- Datum: the lane's entrance, at floor level, in line with the terminals' sleeve shoulders. X runs along the lane, Y toward the receptacles.
- Terminals slide crosswise along X. Their sleeves, 6 mm in diameter, end at Y 0; their receptacles, 3 high, lie at Y 4 to 11.5.
- This part must let one layer of receptacles through, never two, and keep the sleeves square.
- It is screwed to a shelf 4.3 above the floor, X 0 to 36, Y 11.7 to 21.5, with M3 threads at X 14 and 30, Y 17.
- Terminals arrive up to 0.6 high and slightly askew.
- A finger comes down beyond X 42.8; behind Y 12.5 it widens, to X 38.
- The guiding edge must be adjustable by 1 mm each way in Y.
- 150 a year; wiped clean often.

The shelf already sets the right gap: 4.3 mm passes one 3 mm receptacle but not two, which need 6. A flat strip on it is therefore enough. I make it from 1.5 mm stainless steel 304, laser cut and bent once; it needs no coat that terminals could rub off. The laser leaves its cut edges sharp, and a hand that wipes the lane meets them: I have them brushed to a 0.3 mm break all round before the strip is bent. Of the guiding edge's 1.5 mm, 0.9 mm stays flat for the shoulders.

Its edge lies at Y 0.2. The sleeves stand 1.7 mm higher than the strip's underside, so their shoulders run along this edge and stay square.

At the entrance the strip is bent up by 2 mm over 9 mm, and its edge is cut back by 2 mm, so a high or crooked terminal is led in. Two slots, 3.4 mm wide, give the 1 mm adjustment each way.

The tongue ends at X 42.5, only 0.3 mm from the finger. Behind Y 10.7 it is cut back to X 36, so it clears the finger's wider part even when set fully back.

CAD program (build123d, mm):

```python
"""Nest strip. The brief's datum lies at X -88, Y 5.5, Z -2.5 here; the axes run the same way."""

from build123d import *

RIGHT = (1, 0, 0)
BACK = (0, 1, 0)
UP = (0, 0, 1)
ADD = Mode.ADD
CUT = Mode.SUBTRACT


def grid(us, vs):
    return [(u, v) for u in us for v in vs]


CLEARANCE = {3: 3.4, 4: 4.5, 5: 5.5, 6: 6.6, 8: 9, 10: 11, 12: 13.5}
DIE_T = 5
SLEEVE_D = 6
SLEEVE_L = 10.5
NECK_L = 4
RECEPTACLE_L = 7.5
ANVIL_DIP = 0.5
FLOOR = ANVIL_DIP - SLEEVE_D / 2
LANE_Y = -DIE_T - 0.2, -DIE_T + SLEEVE_L + NECK_L + RECEPTACLE_L + 0.2
RAIL_Y, RAIL_GAP, STRIP_T, STRIP_RANGE_Y = -DIE_T + SLEEVE_L + 0.2, 4.3, 1.5, 1
LANE_FLARE = 2
ANVIL_HOLDER_W = 40
TRANSFER_STROKE = 40
PICK_X = -TRANSFER_STROKE
NEST_X = (-88, -ANVIL_HOLDER_W / 2)
SHELF_X = PICK_X - 12
SHELF_Y = 27
NEST_STRIP_X, NEST_STRIP_SCREWS = (NEST_X[0], PICK_X - 5.5), grid((-74, -58), [22.5])


def block(xs, ys, zs, mode=ADD):
    with Locations((min(xs), min(ys), min(zs))):
        Box(*(abs(b - a) for a, b in (xs, ys, zs)), align=Align.MIN, mode=mode)


def outline(corners):
    """A closed sketch through corners (u, v) or (u, v, fillet radius)."""
    with BuildSketch(mode=Mode.PRIVATE) as sketch:
        with BuildLine():
            Polyline([corner[:2] for corner in corners], close=True)
        make_face()
        for u, v, *radius in corners:
            if radius:
                fillet(sketch.vertices().sort_by_distance((u, v, 0))[0], radius[0])
    return sketch.sketch


def slot(a, b, width):
    with BuildSketch(mode=Mode.PRIVATE) as sketch:
        SlotCenterPoint(((a[0] + b[0]) / 2, (a[1] + b[1]) / 2), b, width)
    return sketch.sketch


def folded(path, thickness, radius):
    """The section of a sheet whose outside follows path, turning left."""
    ways = [(Vector(b) - Vector(a)).normalized() for a, b in zip(path, path[1:])]
    inward = [Vector(-way.Y, way.X) * thickness for way in ways]
    shifts = [inward[0], *((a + b) / (1 + a.dot(b) / thickness**2) for a, b in zip(inward, inward[1:])), inward[-1]]
    inside = [(p[0] + s.X, p[1] + s.Y) for p, s in zip(path, shifts)]
    return [path[0], *((*p, radius + thickness) for p in path[1:-1]), path[-1], inside[-1], *((*p, radius) for p in inside[-2:0:-1]), inside[0]]


def prism(axis, limits, section, mode=ADD):
    """Extrudes a sketch, or a list of corners, between two levels of axis; the sketch lies in the two other axes."""
    plane = {"x": Plane.YZ.offset(min(limits)), "y": Plane.XZ.offset(-min(limits)), "z": Plane.XY.offset(min(limits))}[axis]
    sketch = outline(section) if isinstance(section, list) else section
    extrude(plane * sketch, abs(limits[1] - limits[0]), dir={"x": RIGHT, "y": BACK, "z": UP}[axis], mode=mode)


def rail_strip(xs, edge, back, level, screws):
    """The rail over a lane: its mouth is bent up and flared, and slots set its edge to the terminal."""
    levels = level - 1, level + 3 * LANE_FLARE
    prism("y", (edge, back), folded([(xs[0], level + LANE_FLARE), (xs[0] + 9, level), (xs[1], level)], STRIP_T, STRIP_T))
    prism("z", levels, [(xs[0] - 7, edge), (xs[0] + 7, edge), (xs[0] - 7, edge + 2 * LANE_FLARE)], CUT)
    for x, y in screws:
        prism("z", levels, slot((x, y - STRIP_RANGE_Y), (x, y + STRIP_RANGE_Y), CLEARANCE[3]), CUT)


level = FLOOR + RAIL_GAP
with BuildPart() as strip:  # before the bend its cut edges are brushed to a 0.3 break, which is not drawn
    rail_strip(NEST_STRIP_X, RAIL_Y, SHELF_Y, level, NEST_STRIP_SCREWS)
    block((SHELF_X, NEST_STRIP_X[1]), (LANE_Y[1] - STRIP_RANGE_Y, SHELF_Y), (level, level + STRIP_T), CUT)  # room for the finger

result = strip.part
```
